- Closes a drone's battery case, locks the pack in the body, and gives the hand something to press and pull. No tools.
- Datum: ball centre, z up, nose +y; mm. Pack axis z −39.8.
- Case: 25.3 × 17.3 at y 21, growing to 25.5 × 17.5 at its open end, y 30.9. Joined for good.
- Body: its nose face at y 21 stops the pack. A window in that wall, 10.6 wide, z −29.5 to −26.85, has its inner face at y 18.95.
- The pack leaves through a cage window whose sill is at z −50.1, ±18 wide there.
- Finger force: 5 to 10 N.
- Worst pull: the 39 g pack, when a 1.5 m fall ends nose first within 10 mm: 57 N.
- Flame-retardant, indoors, 30,000 a year.

The latch sets the shape. It is a tongue on top of the cap, 1.1 mm thick and 9 to 10 wide, rooted near the front and running back 12 mm to a barb that overlaps the window's edge by 0.9 mm.

A finger presses three ribs. At the rearmost, 7.6 mm from the root, freeing the barb takes about 8 N and strains the root by 3 × 1.1 × 0.9 / (7.6 × 28.9) = 1.4%. PC-ABS bears that often, and its flame-retardant grade welds to a case of the same kind. In the fall, 57 N acts some 1.2 mm above the tongue's middle: about 45 MPa with the direct pull, close below yield, so it needs a drop test.

An ear on each side, 2 mm out and 11 high, gives finger and thumb their grip. The cap's underside, at z −49.75, clears the sill by only 0.35 mm, which first samples must prove.

It is moulded along y. The core reaches under the latch, and one slide lifts off the ribs and the barb.

The model, in FreeCAD:

```python
"""Battery cap."""

import math
import FreeCAD as App
import Part
from FreeCAD import Vector

DRAFT, SHUT_DRAFT, DEEP_DRAFT = 1, 3, 0.6
BODY = 42
PACK_Z = -39.8
TUNNEL_W = 25.6
TUNNEL_H = 17.6
PACK_FRONT = 32
LATCH_W, LATCH_T, LATCH_TOP, LATCH_ROOT = 10, 1.1, -27.1, 30.8
LATCH_TIP = 16.6
LATCH_CATCH = 18.65
LATCH_BARB = 1
THUMB_W, THUMB_RIBS = 8, {23.2: 3.4, 25.3: 2.4, 27.4: 1}  # place and height of the ribs that a fingertip presses
EAR_OUT, EAR_H, EAR_T = 2, 11, 1.4  # on each side of the cap, for finger and thumb to pull by


def lean(height, draft=DRAFT):
    return abs(height) * math.tan(math.radians(draft))


def oblong(x0, x1, y0, y1, radius, z):
    if not radius:
        return Part.makePolygon([Vector(x0, y0, z), Vector(x1, y0, z), Vector(x1, y1, z), Vector(x0, y1, z), Vector(x0, y0, z)])
    r, up = radius, Vector(0, 0, 1)
    return Part.Wire([
        Part.makeLine(Vector(x0 + r, y0, z), Vector(x1 - r, y0, z)),
        Part.makeCircle(r, Vector(x1 - r, y0 + r, z), up, 270, 360),
        Part.makeLine(Vector(x1, y0 + r, z), Vector(x1, y1 - r, z)),
        Part.makeCircle(r, Vector(x1 - r, y1 - r, z), up, 0, 90),
        Part.makeLine(Vector(x1 - r, y1, z), Vector(x0 + r, y1, z)),
        Part.makeCircle(r, Vector(x0 + r, y1 - r, z), up, 90, 180),
        Part.makeLine(Vector(x0, y1 - r, z), Vector(x0, y0 + r, z)),
        Part.makeCircle(r, Vector(x0 + r, y0 + r, z), up, 180, 270),
    ])


def drafted(plan, wide, narrow, draft=DRAFT):
    """The plan, full size at height wide, drawn in by the draft toward height narrow."""
    x0, x1, y0, y1, radius = plan
    inset = lean(narrow - wide, draft)
    return Part.makeLoft([
        oblong(x0, x1, y0, y1, radius, wide),
        oblong(x0 + inset, x1 - inset, y0 + inset, y1 - inset, max(radius - inset, 0), narrow),
    ], True, True)


def along_y(plan, wide, narrow, z, draft=DEEP_DRAFT):
    """The same along y, with its middle at height z."""
    prism = drafted(plan, wide, narrow, draft)
    prism.Placement = App.Placement(Vector(0, 0, z), App.Rotation(Vector(1, 0, 0), -90))
    return prism


def across_x(points, half_width):
    """A profile of (y, z) points, extruded to both sides of x = 0."""
    corners = [Vector(-half_width, y, z) for y, z in points]
    return Part.Face(Part.makePolygon(corners + corners[:1])).extrude(Vector(2 * half_width, 0, 0))


CASE_MOUTH = PACK_FRONT - 1.1
CAP_W, CAP_H = TUNNEL_W + 2.3, TUNNEL_H + 2.3

cap_blank = along_y((-CAP_W / 2, CAP_W / 2, -CAP_H / 2, CAP_H / 2, 3), BODY / 2, PACK_FRONT, PACK_Z)
latch_width = along_y((-LATCH_W / 2, LATCH_W / 2, -6, 6, 0), LATCH_CATCH, PACK_FRONT, LATCH_TOP, 2.2)

top = PACK_Z + CAP_H / 2
rise = lean(PACK_FRONT - LATCH_CATCH, DEEP_DRAFT)
latch = across_x([(PACK_FRONT, top - 0.5), (PACK_FRONT, LATCH_TOP), (LATCH_CATCH, LATCH_TOP + rise), (LATCH_CATCH, LATCH_TOP + rise - LATCH_T),
                  (LATCH_ROOT, LATCH_TOP - LATCH_T), (LATCH_ROOT, top + rise), (BODY / 2, top), (BODY / 2, top - 0.5)], LATCH_W)
latch = latch.common(latch_width)
under, crest = LATCH_TOP + rise - LATCH_T, LATCH_TOP + rise + LATCH_BARB
barb = across_x([(LATCH_CATCH, under), (LATCH_CATCH, under + LATCH_T), (LATCH_CATCH - lean(LATCH_BARB), crest),
                 (LATCH_CATCH - 0.4, crest - 0.05), (LATCH_TIP, under + 0.7), (LATCH_TIP, under + 0.05)], LATCH_W / 2)
ribs = [drafted((-THUMB_W / 2, THUMB_W / 2, y - 0.55, y + 0.55, 0.3), LATCH_TOP - 0.1, LATCH_TOP + height) for y, height in THUMB_RIBS.items()]
latch = latch.multiFuse([barb] + ribs).removeSplitter()

ears = along_y((-CAP_W / 2 - EAR_OUT, CAP_W / 2 + EAR_OUT, -EAR_H / 2, EAR_H / 2, 1.5), BODY / 2, BODY / 2 + EAR_T, PACK_Z, SHUT_DRAFT)
half_w, half_h = TUNNEL_W / 2 + 0.1, TUNNEL_H / 2 + 0.1
hollow = along_y((-half_w, half_w, -half_h, half_h, 2), BODY / 2, CASE_MOUTH, PACK_Z)
cap = cap_blank.fuse(latch).removeSplitter().fuse(ears).removeSplitter().cut(hollow)

result = cap.removeSplitter()
Part.show(result)
```
